A touch screen stands over a robot's head on this post; 50 are needed a year. Positions count from the middle of the post's lower end.

- The lower end is held in a 5 mm thick aluminium foot plate, 1 mm above the plate's underside.
- The glass's middle lies 50 mm behind and 170 mm above. The glass leans back, its upward line 51 degrees from level.
- The screen's plastic cradle has a flat seat 16 mm behind the glass, with M4 threads 28 and 58 mm below the glass's middle. Its socket is 40.6 mm wide and 15.5 mm deep, open at the lower end.
- A lead port in the seat starts 13 mm below the glass's middle and must stay open.
- The screen's 3 mm lead must be hidden, and leave forward within 30 mm of the lower end, through a soft grommet made for a 14 mm hole in a 2 mm wall.
- A hand leans on the glass's middle with 30 N, square to it.

Hiding the lead asks for a hollow post, and the shallow socket for a flat one. So it is a 40 × 15 mm aluminium tube with 2 mm walls, bent once by 39 degrees on a 60 mm radius, from upright to the screen's slope.

The hand's push gives 23 N × 166 mm + 19 N × 50 mm = 4.8 N m at the foot plate's top. The weakest section is beside the lead's 14 mm hole in the front wall, 18 mm up, with about 7 MPa. That is little even for aluminium softened by welding to the foot.

The upper end stops 14 mm below the glass's middle, so the lead passes from the tube's open end into the cradle's port. For each M4 screw the front wall has a 4.5 mm hole and the rear wall a 9 mm one. The head passes through the rear wall and clamps the front wall on the seat, so the tube isn't squeezed.

The model, in CadQuery:

```python
"""Screen post. Its origin is the middle of its lower end. The screen's lead runs inside it."""

import math
import cadquery as cq

RIM_LOW = 846
LUG_H = 12
ACCESS_D = 9
SCREEN_AT, SCREEN_TILT = (0, 257, 1033), 51
SCREEN_SIZE = (241, 186, 9)
CRADLE_PAD = (110, 150, 7)
STALK_W, STALK_T, STALK_WALL, STALK_Y, STALK_BEND_R = 40, 15, 2, 207, 60  # the post is a flat tube
STALK_END, STALK_SCREWS = -14, [(0, -28), (0, -58)]
STALK_PORT_D, STALK_PORT_Z = 14, 881
HEAD_PLATE_Z, HEAD_PLATE_T = RIM_LOW + LUG_H, 4
SCREEN = cq.Location(SCREEN_AT, (1, 0, 0), SCREEN_TILT)
CRADLE_SEAM = -SCREEN_SIZE[2]
STALK_SINK = CRADLE_PAD[2] + STALK_T / 2 - CRADLE_SEAM  # the post's middle lies so far behind the glass
STALK_START = cq.Vector(0, STALK_Y, HEAD_PLATE_Z + HEAD_PLATE_T + 1)
STALK_TIP = cq.Vector((SCREEN * cq.Location((0, STALK_END, -STALK_SINK))).toTuple()[0])
TILT = math.radians(SCREEN_TILT)
STALK_ARM = (STALK_TIP.y - STALK_Y) / math.cos(TILT)  # the post's two legs, to the corner
STALK_RISE = STALK_TIP.z - STALK_START.z - STALK_ARM * math.sin(TILT)
BEND_LEG = STALK_BEND_R * math.tan((math.pi / 2 - TILT) / 2)  # from the corner to either end of the bend

path = (
    cq.Workplane("YZ")
    .moveTo(0, 0)
    .lineTo(0, STALK_RISE - BEND_LEG)
    .tangentArcPoint((BEND_LEG * math.cos(TILT), STALK_RISE + BEND_LEG * math.sin(TILT)), relative=False)
    .lineTo(STALK_TIP.y - STALK_START.y, STALK_TIP.z - STALK_START.z)
    .wire()
)
outline = cq.Sketch().rect(STALK_W, STALK_T).vertices().fillet(2 * STALK_WALL)
bore = cq.Sketch().rect(STALK_W - 2 * STALK_WALL, STALK_T - 2 * STALK_WALL).vertices().fillet(STALK_WALL)
post = (
    cq.Workplane("XY").placeSketch(outline).sweep(path)
    .cut(cq.Workplane("XY").placeSketch(bore).sweep(path))
)

screws = cq.Workplane(
    cq.Plane(cq.Location(STALK_START * -1) * SCREEN * cq.Location((0, 0, -STALK_SINK)))
).pushPoints(STALK_SCREWS)
post = post.cut(screws.circle(2.25).extrude(STALK_T, both=True))
# the screws' heads pass the rear wall, and clamp the front one
post = post.cut(screws.circle(ACCESS_D / 2).extrude(-STALK_T))

port = (
    cq.Workplane("XZ", origin=(0, 0, STALK_PORT_Z - STALK_START.z))
    .circle(STALK_PORT_D / 2)
    .extrude(STALK_T)
)
post = post.cut(port)

result = post
```
